- Function: holds down the lid of a portable wooden box; the user flips it by finger.
- Pivot: an eye on the lid with an inner radius of 1.45 mm. It is 12.4 mm long, with a 6.4 mm gap in its middle. Through the gap a leaf spring 5.8 mm wide presses on the hasp, which must stay by itself both shut and standing out at 90°.
- Catch, on the case: a sprung boss 12 mm wide with a rounded nose of 2 mm radius. With the lid shut, the centre of that radius lies 23.3 mm below the pivot axis and 2.4 mm further out.
- Fit: the hasp must press the nose back by 0.9 mm in passing, then rest beneath it.
- Loads: 20 N to hold the lid, and 15 to 20 N from a finger to open it.
- Dry indoor and outdoor air. Yearly need: 40,000.

A flat loop does the work: one end turns in the eye, the other hooks under the nose. It is stamped from 1.52 mm mild steel, 22 mm wide, with a window 13 mm wide that clears both the eye and the boss.

The pivot is simply the bar left at the window's end, 2.3 x 1.52 mm. Its diagonal is 2.76 mm, so it turns in the 2.9 mm eye. Its flats give the leaf spring something to settle on, so the hasp rests shut or standing out; a round pin would swing loose.

The window's far edge sets the snap. The nose's outermost point lies hypot(23.3, 2.4) + 2 = 25.4 mm from the axis, and the edge is placed 0.9 mm short of that, at 24.5 mm.

Beyond it the tip bends outward by 15° over 6 mm, so a fingertip gets under it. The bend's inner radius is 1.6 mm, about one thickness, which mild steel forms without cracking. Tumbling takes off the sharp edges before brass plating.

The model, in CadQuery:

```python
"""Hasp, lying flat: y is the pivot axis, x points down the front of the shut box, and z points out from it."""

from math import cos, hypot, radians, sin
import cadquery as cq

SPRING_T = 0.38
SPRING_R = 1.6
SPRING_BEND = SPRING_R + SPRING_T
HASP_UP = 6
HASP_T, HASP_W, HASP_BAR, HASP_WINDOW_W, HASP_HEEL_R, HASP_TIP_R = 1.52, 22, 2.3, 13, 2.5, 5
HASP_FOLDS = [(28.5, 15, 1.6), (6, 0, 0)]  # the tip turns out for a finger
CURL_H = 3.6
BOSS_TOP = 3.3
BOSS_H = 8
BOSS_L = 12
NOSE_X = BOSS_TOP + SPRING_BEND + BOSS_L
SNAP = 0.9  # how far the hasp presses the nose back in passing; drying wood takes 0.4 of it at most
HASP_REACH = hypot(HASP_UP + NOSE_X, BOSS_H - SPRING_BEND - CURL_H) + SPRING_BEND - SNAP


def bend(r, angle):
    """The step along x and y of an arc that leaves along x."""
    return r * sin(radians(angle)), r * (1 - cos(radians(angle)))


(straight, angle, inner_r), (tip, _, _) = HASP_FOLDS
outer_dx, outer_dy = bend(inner_r + HASP_T, angle)
inner_dx, inner_dy = bend(inner_r, angle)

HASP_WINDOW = (
    cq.Workplane("XY")
    .center((HASP_BAR / 2 + HASP_REACH) / 2, 0)
    .rect(HASP_REACH - HASP_BAR / 2, HASP_WINDOW_W)
    .extrude(HASP_T, both=True)
    .edges("|Z and <X").fillet(0.8)
    .edges("|Z and >X").fillet(1.5)
)

hasp = (  # its edges are tumbled, not coined round
    cq.Workplane("XZ")
    .moveTo(-HASP_BAR / 2, -HASP_T / 2)
    .hLine(straight)
    .tangentArcPoint((outer_dx, outer_dy))
    .polarLine(tip, angle)
    .polarLine(HASP_T, angle + 90)
    .polarLine(tip, angle + 180)
    .tangentArcPoint((-inner_dx, -inner_dy))
    .hLine(-straight)
    .close()
    .extrude(HASP_W / 2, both=True)
    .faces("<X").edges("#Y").fillet(HASP_HEEL_R)
    .faces(">X").edges("#Y").fillet(HASP_TIP_R)
    .cut(HASP_WINDOW)
)

result = hasp
```
